One piece must tie together the base bearing, the drive motor and the cart frame of a surgical arm. Datum: the arm's axis, x forward, z = 0 on the frame.

- Frame: eight M10 threads on a 310 mm circle, first at 22.5°; two 8 mm pins at (0, ±155).
- Bearing barrel, from below: a neck of 149.9 mm, and a flange with six holes for M6 on a 161 mm circle, first at 30°.
- Motor, hung below at (-152.8, 0): a 44 mm spigot, 3 mm long, and four M5 threads on a 64 mm circle, first at 45°. Its capstan points up.
- Above: a 290 mm cable drum turns. Its rim, outside radius 126, reaches down to z = 13; further in, only its stop pin comes below z = 22. Capstan and drum are 1.3 mm apart.
- Two 10 mm stop pins at radius 114, ±132.5° from forward.
- Loads: 690 N sideways at the capstan, 100 N m overturning.
- 300 a year.

The 1.3 mm between capstan and drum decides how this is made. The bores for barrel and motor, 150 and 44 mm, are cut in one set-up, so their distance doesn't depend on a second clamping. The outline is less critical and is laser cut from 6061 plate.

Thickness is 12 mm, which leaves 1 mm under the drum's rim. Two of the motor's screws lie beneath that rim, so the heads are sunk 5.3 mm into the top face. The barrel's M6 screws come from below into threads in the plate. The M10 holes lie outside the drum, where their heads may stand proud.

The plate is a disc of 172 mm radius, which leaves 11.5 mm of metal outside the M10 holes, with a rounded nose that runs 197 mm back to carry the motor. The stop pins are pressed through its full thickness.

The part in CadQuery (millimetres):

```python
"""J1 plate. Here z counts from the floor: the top of the frame, the brief's z = 0, is at 920."""

import math
import cadquery as cq


def polar(r, angle):
    return r * math.cos(math.radians(angle)), r * math.sin(math.radians(angle))


CLEAR = {3: 3.4, 4: 4.5, 5: 5.5, 6: 6.6, 8: 9, 10: 11}
HEAD = {3: 5.5, 4: 7, 5: 8.5, 6: 10, 8: 13, 10: 16}


def circle(r, count, first=0, centre=(0, 0)):
    return [(centre[0] + x, centre[1] + y) for x, y in (polar(r, first + 360 * k / count) for k in range(count))]


STOP_PIN = 10
CABLE_GAP = 1.8  # between a capstan and its drum, in diameters of the cable
HEAVY_CABLE = 0.7

# The large motor
PILOT, FOOT_R, FOOT, PLATE, CAPSTAN = 44, 32, 5, 12, 13

FRAME_TOP = 920
J1_PLATE_TOP = FRAME_TOP + PLATE
J1_DRUM_R = 145
J1_APART = J1_DRUM_R + CABLE_GAP * HEAVY_CABLE + CAPSTAN / 2
J1_MOTOR = (-J1_APART, 0)
J1_PLATE_R = 172
J1_NOSE_R = 100
J1_BARREL_R = 75
ARM_SEAT, ARM_DOWELS, ARM_DOWEL_HOLE = circle(155, 8, 22.5), circle(155, 2, 90), 8.1
BARREL_SCREWS = circle(80.5, 6, 30)
J1_RANGE, J1_STOP_R = 125, 114
J1_BUFFERS = [polar(J1_STOP_R, s * (J1_RANGE + 7.5)) for s in (1, -1)]

# The rim runs tangentially into a rounded nose that carries the motor
nose_x = -(J1_PLATE_R - J1_NOSE_R) / math.cos(math.radians(42))
rim_x, rim_y = polar(J1_PLATE_R, 138)
nose_dx, nose_y = polar(J1_NOSE_R, 138)

plate = (
    cq.Workplane("XY", origin=(0, 0, FRAME_TOP))
    .moveTo(rim_x, -rim_y)
    .threePointArc((J1_PLATE_R, 0), (rim_x, rim_y))
    .lineTo(nose_x + nose_dx, nose_y)
    .threePointArc((nose_x - J1_NOSE_R, 0), (nose_x + nose_dx, -nose_y))
    .close()
    .extrude(PLATE)
)

plate = (
    plate.faces(">Z").workplane(origin=(0, 0, J1_PLATE_TOP))
    .pushPoints([(0, 0)]).hole(2 * J1_BARREL_R)
    .pushPoints(ARM_SEAT).hole(CLEAR[10])
    .pushPoints(ARM_DOWELS).hole(ARM_DOWEL_HOLE)
    .pushPoints(BARREL_SCREWS).hole(6)
    .pushPoints(J1_BUFFERS).hole(STOP_PIN)
    # Pilot bore and sunk screw holes for the motor
    .pushPoints([J1_MOTOR]).hole(PILOT)
    .pushPoints(circle(FOOT_R, 4, 45, J1_MOTOR)).cboreHole(CLEAR[FOOT], HEAD[FOOT] + 1, FOOT + 0.3)
)

result = plate
```
